The fuse tube of a 12 kV drop-out cutout hangs on this link and folds against it when the fuse melts. Positions are mm out and up from the trunnion axis: across and along the tube for the part, level and plumb for the jaws and roof. Shut, the tube leans 4° outward.
- Hinge: 13.5 mm pockets in 3 mm cheeks, 41.9 mm apart inside. An 11.5 mm throat, rising outward at 70° from level, may free the trunnions only within 20° of full swing (132°).
- Tube lug: 15.4 mm wide, 5 mm pin at (29, 30), stop teeth 62° apart; folds 32°.
- Latch: 15.2 mm wide, 5 mm pin at (19, 16); swings 105°, then stops.
- Sprung jaws 16.5 mm behind the axis feed 100 A into faces 22 mm apart.
- Two springs, 17 mm bore, 9.2 mm long, coil round the axis and hook over the part's back.
- An M6 screw from below, at -4, clamps the fuse's tail.
- 25 mm opening for the hookstick, under a roof at 51.
- Two 9 mm buffers, 25 mm apart at (20, 4.5), their faces tilted 21° downward, take the 1.6 J fall in 5.5 mm: 580 N at the peak, 290 N each.
- Outdoors; 20,000 yearly.

Pivots, stops, a contact and a lifting eye meet in one small part, which strip or bar can't give. I cast it in brass, which conducts and doesn't rust, then ream the pin holes and tap the screw hole.

The body is 22 mm wide, with a 16 mm channel for lug and latch between 3 mm cheeks. The channel's back stops the latch. A 30° dog between the lug's teeth leaves 62 - 30 = 32° of fold.

The heel reaches 22.5 mm behind the axis, so the jaws at 16.5 mm rest on its flat sides, which are ground and silvered. Chamfers of 2 mm spread the jaws as it enters.

A flat 3.5 mm off the axis cuts each 13 mm trunnion to 10 mm. It lines up with the 11.5 mm throat only near full swing: it passes from acos(3.5/6.5) - acos(5/6.5) = 17.7° before. A flat 3 mm off the axis would pass from 22.8°, 2.8° too soon. Shoulders of 15.4 mm carry the springs and leave 0.35 mm of play at each cheek.

The eye is 26 mm inside and reaches 50 mm from the axis, 1 mm under the roof. Pads 34 mm wide cover both buffers.

The part in build123d (millimetres):

```python
"""Toggle."""

from build123d import *

PLATE = 3.04
SHEET = 1.52
GRIND = 0.45
CAST_R = 0.6
HINGE_W = 48
THROAT_ANGLE = 70
BUFFER_ANGLE = 21
LEAN = 4
SWING = 132
FLIP = 105
MOUTH, KNUCKLE, AXLE = Vector(60, 19), Vector(29, 30), Vector(19, 16)
TRUNNION_D, TRUNNION_L, SHOULDER_D, SHOULDER_PLAY = 13, 56, 15.4, 0.35
TRUNNION_FLAT = 3.5  # passes the hinge's throat only within 18 degrees of full swing
TOGGLE_W = 22
CHANNEL_W = 16
HUB_R = 8.5
KNUCKLE_R = 6.5
PIN_HOLE = 4.98
TOGGLE_CHIN = Vector(20, 4.5)
CHIN_L, CHIN_T, CHIN_W = 13, 4, 34  # pads for the buffers
WEB_ANGLE, WEB_GAP, WEB_T = 65, 6, 3
HEEL_R, HEEL_RISE, HEEL_LEAD = 22.5, 4.5, 2  # the lower moving contact
EYE, EYE_BORE, EYE_T, EYE_STALK_W = Vector(-14, 31.5), 26, 2.5, 9  # lifting eye for the hookstick, clear of the hinge's cheeks when open
DOG_SECTOR = 30
RING_W = 8
TONGUE_ANGLE = 12
TONGUE_DROP = 7.5
TONGUE_L = 38.5
TAIL_X = -4
TAIL_SEAT_X = (-12, 4)
TAIL_TAP_DEPTH = 12
TAIL_DRILL_DEPTH = 14.5


def polar(length, angle):
    return Vector(length, 0).rotate(Axis.Z, angle)


def upright(point, y=0):
    """A point of a side view, in space."""
    return Vector(point.X, y, point.Y)


TO_FLOOR = Rot(180, 0, 0)
DOG_ANGLE, FLAT_ANGLE, CHIN_ANGLE = WEB_ANGLE + 90, THROAT_ANGLE - 90 + SWING + LEAN, SWING + LEAN - BUFFER_ANGLE - 90
TOGGLE_BROW = KNUCKLE + polar(KNUCKLE_R, -30)
TOGGLE_CROWN = KNUCKLE + polar(WEB_GAP + WEB_T + (AXLE - KNUCKLE).dot(polar(1, DOG_ANGLE)), DOG_ANGLE)
BACK_ANGLE = (TOGGLE_CROWN - Vector(0, HUB_R)).get_angle(Vector(1, 0))


def toggle_channel():
    """Room for the latch and the tube's lug; its back is the latch's stop."""
    dog = [KNUCKLE + polar(KNUCKLE_R + 0.5, a) for a in (DOG_ANGLE, DOG_ANGLE + DOG_SECTOR)]
    web = Axis(AXLE + polar(WEB_GAP, DOG_ANGLE), polar(1, WEB_ANGLE))
    top, foot = (AXLE + Vector(x, -TONGUE_DROP - SHEET).rotate(Axis.Z, TONGUE_ANGLE - FLIP) for x in (-1, TONGUE_L))
    with BuildPart(mode=Mode.PRIVATE) as channel:
        with BuildSketch(Plane.XZ):
            Polygon(foot, (MOUTH.X, foot.Y), (MOUTH.X, MOUTH.X), (TOGGLE_CROWN.X, MOUTH.X), TOGGLE_CROWN, *dog,
                    web.intersect(Axis(KNUCKLE, dog[1] - KNUCKLE)), web.position + web.direction * 3, top)
        extrude(amount=CHANNEL_W / 2, both=True)
        fillet(channel.edges().filter_by(Plane.XZ), CAST_R)
    return channel.part


cast = False

chin = [TOGGLE_CHIN + polar(side * CHIN_L / 2, CHIN_ANGLE) for side in (-1, 1)]
seat_back, seat_front = ((x, -HUB_R) for x in TAIL_SEAT_X)
with BuildPart() as toggle:
    with BuildSketch(Plane.XZ):
        Polygon(seat_back, seat_front, *chin, TOGGLE_BROW, KNUCKLE + polar(KNUCKLE_R, 95), TOGGLE_CROWN, (0, HUB_R), (TAIL_SEAT_X[0], HUB_R))
        with Locations(KNUCKLE):
            Circle(KNUCKLE_R)
    extrude(amount=TOGGLE_W / 2, both=True)
    chamfer(toggle.edges().filter_by(Axis((0, 0, 0), upright(polar(1, BACK_ANGLE)))), 1.5)  # for the kick springs' hooks
    with BuildSketch(Plane.XZ), Locations(Location(TOGGLE_CHIN, CHIN_ANGLE)):
        RectangleRounded(CHIN_L, CHIN_T, 1, align=(Align.CENTER, Align.MIN))
    extrude(amount=CHIN_W / 2, both=True)
    add(toggle_channel(), mode=Mode.SUBTRACT)
    with BuildPart() as heel:
        with BuildSketch(Plane.XZ):
            Polygon(seat_back, (TAIL_SEAT_X[0], HUB_R), (-HEEL_R - 1, HUB_R), (-HEEL_R - 1, HEEL_RISE - HUB_R))
            Circle(HEEL_R, mode=Mode.INTERSECT)
        extrude(amount=TOGGLE_W / 2 + GRIND * cast, both=True)
        chamfer(heel.edges().filter_by(GeomType.CIRCLE), HEEL_LEAD + GRIND * cast)
    with BuildSketch(Plane.XZ) as eye:
        SlotCenterPoint(EYE / 2, EYE, EYE_STALK_W)
        with Locations(EYE):
            Circle(EYE_BORE / 2 + EYE_T)
            fillet(eye.vertices().sort_by_distance(EYE / 2)[:2], 4)
            Circle(EYE_BORE / 2, mode=Mode.SUBTRACT)
    extrude(amount=RING_W / 2, both=True)
    fillet(toggle.edges(Select.NEW), CAST_R)
    Cylinder(SHOULDER_D / 2, HINGE_W - 2 * (PLATE + SHOULDER_PLAY), rotation=(90, 0, 0))
    fillet(toggle.edges(Select.NEW), CAST_R)
    chamfer(toggle.edges().filter_by(lambda e: abs(e.center().Y) > CHIN_W / 2 + 1), 0.5)
    with BuildSketch(Plane.XZ):
        Circle(TRUNNION_D / 2)
        split(bisect_by=Plane(polar(TRUNNION_FLAT, FLAT_ANGLE), z_dir=polar(-1, FLAT_ANGLE)))
    extrude(amount=TRUNNION_L / 2, both=True)
    if not cast:
        with Locations(Plane.XZ), Locations(KNUCKLE, AXLE):
            Hole(PIN_HOLE / 2)
        with Locations(Pos(TAIL_X, 0, -HUB_R) * TO_FLOOR):
            Hole(6 / 2, TAIL_TAP_DEPTH)
            Hole(5 / 2, TAIL_DRILL_DEPTH)

result = toggle.part
```
